- Closes the top of a stacker's moving mast stage and takes the push of its two lift rams.
- Datum: mast's front face x = 0, +x ahead; y from the middle.
- Two mast channels end under it, from x = -120.65 to 0 and y = ±225 to ±275.7. Between them stand a cross tie on edge, y = ±109, rear face x = -120.65, and four sheave plates, at y = ±116 and ±178, that pull down with 14.9 kN a pair. All are welded to it.
- Ram rods, 31.75 mm, meet its underside at x = -158, y = ±70. Each has an M12 thread, 28 deep, in its end, and pushes with up to 18.2 kN.
- The height encoder's wire ends in an M5 stud at x = -158, y = 0.
- It is the highest part of the mast, so nothing may stand above it.
- Room: x = -240 to 30, y = ±320. 100 a year.

The rods stand 37 mm behind the mast, so the plate works as a short bracket over the tie. With 15.88 mm S355 and the force spread over about 105 mm, 18.2 kN x 37 mm gives roughly 154 MPa, even at the relief pressure.

The rods are held by countersunk M12 x 40 screws. Their heads sink flush, which keeps the top clear, and 24 mm of thread enters each rod. The plate still has 9 mm under the countersinks. A hole between them is tapped M5 for the wire's stud.

The outline goes 16 mm past the channels at the sides and 12 mm past them in front, as a ledge for the fillet welds. Behind, it narrows from ±292 to ±160 mm, since only the rods need support there. The corners are rounded, with 120 mm at the rear.

It is laser cut flat, countersunk and tapped, and its edges are broken on the grinder.

The part in build123d (millimetres):

```python
"""Top plate."""

from build123d import *

PLATE_16 = 15.88
CLEAR = {3: 3.4, 4: 4.5, 5: 5.5, 6: 6.6, 8: 9, 10: 11, 12: 13.5, 16: 17.5}  # clearance holes by thread
SIDES = (-1, 1)  # right (near) and left (far)
RAIL_D = 120.65
MAST_REAR = -RAIL_D
BAND_X = -238
BAND_Y = 150
RAM_X = -158
RAM_Y = 70


def outline(*corners, on=Plane.XY):
    """A closed sketch through corners (x, y) or (x, y, radius)."""
    with BuildSketch(on) as sketch:
        Polygon(*[c[:2] for c in corners], align=None)
        for c in corners:
            if len(c) > 2:
                fillet(sketch.vertices().sort_by_distance((c[0], c[1], 0))[0], c[2])
    return sketch.sketch


def mirrored(*corners):
    """The corners, then their mirror images across the x axis."""
    return [*corners, *[(c[0], -c[1], *c[2:]) for c in corners[::-1] if c[1]]]


def holes(d, points, on=Plane.XY, depth=None):
    """Holes in the part being built: right through, or so deep behind the plane."""
    with Locations(*[on.location * Pos(*p) for p in points]):
        if depth:
            Cylinder(d / 2, depth, align=(Align.CENTER, Align.CENTER, Align.MAX), mode=Mode.SUBTRACT)
        else:
            Hole(d / 2)


with BuildPart() as plate:
    extrude(outline(*mirrored((12, 292, 15), (MAST_REAR - 5, 292, 40), (BAND_X + 2, BAND_Y + 10, 120))), PLATE_16)
    with Locations(*[(RAM_X, s * RAM_Y, PLATE_16) for s in SIDES]):
        CounterSinkHole(CLEAR[12] / 2, 13.45, counter_sink_angle=90)
    holes(5, [(RAM_X, 0)])

result = plate.part
```
